This is the driven wheel's rim for a 2.2 kg floor robot styled as a sports car. Depths run inward from the wheel's outer face, in mm.
- Tyre: elastic, 67 outside and 17 wide, with a free bore of 58. It wants 2 to 3% of stretch. Round its outer edge is a recess 1.1 deep and 1.1 wide, which ends at depth 1.2.
- Shaft: 3.98 across, with two flats 3.0 apart. It ends at depth 7.3 and its flats begin at depth 17.0. Its end is tapped M2, 7.5 deep.
- A fixed gearbox boss, 10 across, ends at depth 17.1 and must not be touched.
- Peak torque 0.24 N m; 72 N of radial load when someone leans on the car.
- The wheel comes off with a screwdriver from outside.
- It should show five pairs of spokes and no view of the gearbox.
- 60,000 a year.

Torque, a stretched tyre and the look of a car wheel meet in one ABS moulding. The cavity forms the spokes; the core forms the barrel's inside and the flatted bore.

The barrel is 59.4 mm across, which stretches the tyre by 2.4%. A lip 1.1 mm high at the outer edge fills the tyre's recess and keeps it from walking off outward; inward, only the stretched tyre's grip holds it. A closed web 1.6 mm thick, sunk 7 mm, hides the gearbox and carries the ten spoke ribs. These are about 2.7 mm thick at the foot, with 0.5 mm radii there.

The bore grips the flats over 9.1 mm, since its lead-in takes the first 0.4 mm. At 0.24 N m the pressure peaks near 23 MPa at the edges of the flats, taking each as loaded on half its width. The hub stops at depth 16.8, 0.3 mm short of the boss. An M2 screw, its head sunk in the hub, clamps 2 mm of plastic against the shaft's end.

The model, in FreeCAD:

```python
"""Rear rim, drawn about z. The wheel's outer face is at z = 0, and depths run toward -z."""

import math
import FreeCAD as App
import Part
from FreeCAD import Vector

SIDES = (-1, 1)
DRAFT, LEAD_IN = 1.0, 0.3
COVE, ROOT = 0.9, 0.5  # radii in the corner of two walls, and at the root of a rib
WHEEL_FACE = 116
REAR_D, REAR_W = 67, 17
SHAFT_D = 4
SHAFT_END = 34.5
FLAT = 1.5
DRIVE_Y = 74.2


def slope(angle):
    return math.tan(math.radians(angle))


def polar(r, angle):
    return r * math.cos(math.radians(angle)), r * math.sin(math.radians(angle))


def eased(points):
    """A polygon's face in the XZ plane. A corner with a third number is rounded by that radius; the last one stays sharp."""
    corners = [Vector(p[0], 0, p[1]) for p in points]
    edges, last = [], corners[-1]
    for i, (corner, point) in enumerate(zip(corners, points)):
        if len(point) == 2:
            edges.append(Part.LineSegment(last, corner).toShape())
            last = corner
            continue
        r = point[2]
        back = (corners[i - 1] - corner).normalize()
        ahead = (corners[i + 1] - corner).normalize()
        half = back.getAngle(ahead) / 2
        start = corner + back * (r / math.tan(half))
        end = corner + ahead * (r / math.tan(half))
        middle = corner + (back + ahead).normalize() * (r / math.sin(half) - r)
        edges += [Part.LineSegment(last, start).toShape(), Part.Arc(start, middle, end).toShape()]
        last = end
    return Part.Face(Part.Wire(edges))


def rooted(half, z0, z1, draft, r=ROOT):
    """The section of a rib that stands on a wall at z0 and reaches z1. Its foot is sunk in the wall."""
    side = [(half + r + 0.1, z0 - 0.5), (half + r + 0.1, z0 - 0.02), (half, z0 - 0.02, r), (half - (z1 - z0) * slope(draft), z1)]
    return eased([*side, *((-u, *rest) for u, *rest in reversed(side))])


def peg(d, z0, z1, draft=0.0):
    """A round boss or core pin from its root at z0 to its tip at z1, d across at the tip."""
    height, base, way = abs(z1 - z0), Vector(0, 0, z0), Vector(0, 0, z1 - z0)
    if draft:
        return Part.makeCone(d / 2 + height * slope(draft), d / 2, height, base, way)
    return Part.makeCylinder(d / 2, height, base, way)


def lead_in(d, z, way):
    """The chamfer of a bore whose mouth is at z and opens along way (1 or -1)."""
    return Part.makeCone(d / 2 - 0.1, d / 2 + LEAD_IN + 0.1, LEAD_IN + 0.2, Vector(0, 0, z - way * (LEAD_IN + 0.1)), Vector(0, 0, way))


def turned(points):
    """A solid of revolution about z from (radius, z) points, which may name their corner's radius."""
    return eased(points).revolve(Vector(0, 0, 0), Vector(0, 0, 1), 360)


TYRE = 3.8
LIP = 1.1
BARREL = 1.6
WEB_Z = -7
SPOKES = 5


def rim(d, width):
    """Barrel with its lip, a dished web, five twin spokes and the hub."""
    r = d / 2 - TYRE
    lean = width * slope(0.6)
    spokes = []
    for k in range(SPOKES):
        for s in SIDES:
            root, tip = Vector(3, s * 1.1, 0), Vector(*polar(r - 0.8, s * 9.5), 0)
            ray = App.Placement(root, App.Rotation(Vector(0, 1, 0), tip - root))
            turn = App.Placement(Vector(0, 0, 0), App.Rotation(Vector(0, 0, 1), 360 / SPOKES * k))
            spoke = rooted(1.34, WEB_Z, 0, 1.5).extrude(Vector(0, (tip - root).Length, 0))
            spokes.append(spoke.transformed((turn * ray).toMatrix()))
    spokes = spokes[0].multiFuse(spokes[1:]).removeSplitter()
    spokes = spokes.common(turned([(0, -10), (r, -10), (r, -0.3), (r * 0.6, -1), (5, -3), (0, -3)]))
    body = turned([(0, -2.6), (4.6, -2.6), (5.2, WEB_Z, COVE), (r - BARREL - 0.6, WEB_Z, COVE), (r - BARREL + 0.2, -0.6), (r - BARREL + 0.8, 0), (r + LIP, 0), (r + LIP, -1.2), (r, -1.2), (r - lean, -width), (r - BARREL, -width),
                   (r - BARREL - 0.3, WEB_Z - BARREL, COVE), (4.6, WEB_Z - BARREL, COVE), (4.3, -width + 0.2), (0, -width + 0.2)])
    return body.fuse(spokes).removeSplitter()


def flat_bore(z0, z1, play):
    """The hole that takes the output shaft's two flats."""
    flats = Part.makeBox(2 * FLAT + play, 6, z1 - z0, Vector(-FLAT - play / 2, -3, z0))
    return peg(SHAFT_D + play, z0, z1).common(flats)


seat = DRIVE_Y + SHAFT_END - WHEEL_FACE
part = rim(REAR_D, REAR_W)
for tool in (flat_bore(-REAR_W, seat, 0.06), lead_in(SHAFT_D + 0.06, 0.2 - REAR_W, -1), peg(2.3, seat - 1, 0), peg(5, 0, seat + 2, DRAFT)):
    part = part.cut(tool)

result = part.removeSplitter()
Part.show(result)
```
